The moving plate of a spring-applied holding brake.
- Datum: its face toward the friction disc, and the shaft axis.
- Disc linings: 66 to 86 mm across, friction at least 0.35.
- Other side: a magnet with poles at 57 to 69 mm and 88 to 110 mm. Six springs of 72 N push from a 98 mm circle, at 25° and every 60°; each is 6.8 mm across.
- Magnet and fixed plate stand 10.00 mm apart, and the lined disc takes 5.00 mm. The air gap must be 0.2 mm, within 0.03 mm; the spacing and the disc use 0.02 of that.
- Three round posts, 7 mm across, stand on a 95 mm circle at 55°, 175° and 295°. They are all that can stop it turning.
- A 55 mm splined hub turns in the middle; the outside must stay within 110 mm.
- 6,000 a year.

Thickness follows from the stack: 10.00 - 5.00 - 0.2 = 4.8 mm, held to 0.01 mm. The ring is blanked from 5 mm strip and ground on both faces, which gives the size and the flatness together.

It must carry flux, so it is mild steel S235. The outside is 106 mm, enough to cover the springs and most of the outer pole. The 57 mm bore matches the inner pole and clears the hub by 1 mm all round.

Three open notches, 7.2 mm wide, slide on the posts with 0.1 mm on each side. They end at 43.9 mm radius, just outside the linings' 43 mm, so the friction face stays whole. This face carries 430 N x 0.35 x 38 mm = 5.7 N m, or about 40 N a post. Notches open to the rim are pierced in the same die, and the plate drops straight over the posts.

The model, in FreeCAD:

```python
"""Brake armature. Three notches slide on the spacers, which take its torque."""

import FreeCAD as App
import Part
from FreeCAD import Vector

BRAKE_D = 106
BRAKE_BORE = 57
BRAKE_CIRCLE = 95
SPACER_ANGLE = 55
ARMATURE_T = 4.8
SPACER_D = 7
SPACER_PLAY = 0.2

Z = Vector(0, 0, 1)

armature = Part.makeCylinder(BRAKE_D / 2, ARMATURE_T)
armature = armature.cut(Part.makeCylinder(BRAKE_BORE / 2, ARMATURE_T))

# One notch on +x, round at the spacer and open at the rim
notch_w = SPACER_D + SPACER_PLAY
notch = Part.makeCylinder(notch_w / 2, ARMATURE_T, Vector(BRAKE_CIRCLE / 2, 0, 0))
notch = notch.fuse(
    Part.makeBox(
        BRAKE_D - BRAKE_CIRCLE,
        notch_w,
        ARMATURE_T,
        Vector(BRAKE_CIRCLE / 2, -notch_w / 2, 0),
    )
)
for i in range(3):
    armature = armature.cut(notch.rotated(Vector(0, 0, 0), Z, i * 120))

armature = armature.removeSplitter()

result = armature.rotated(Vector(0, 0, 0), Z, SPACER_ANGLE)
Part.show(result)
```
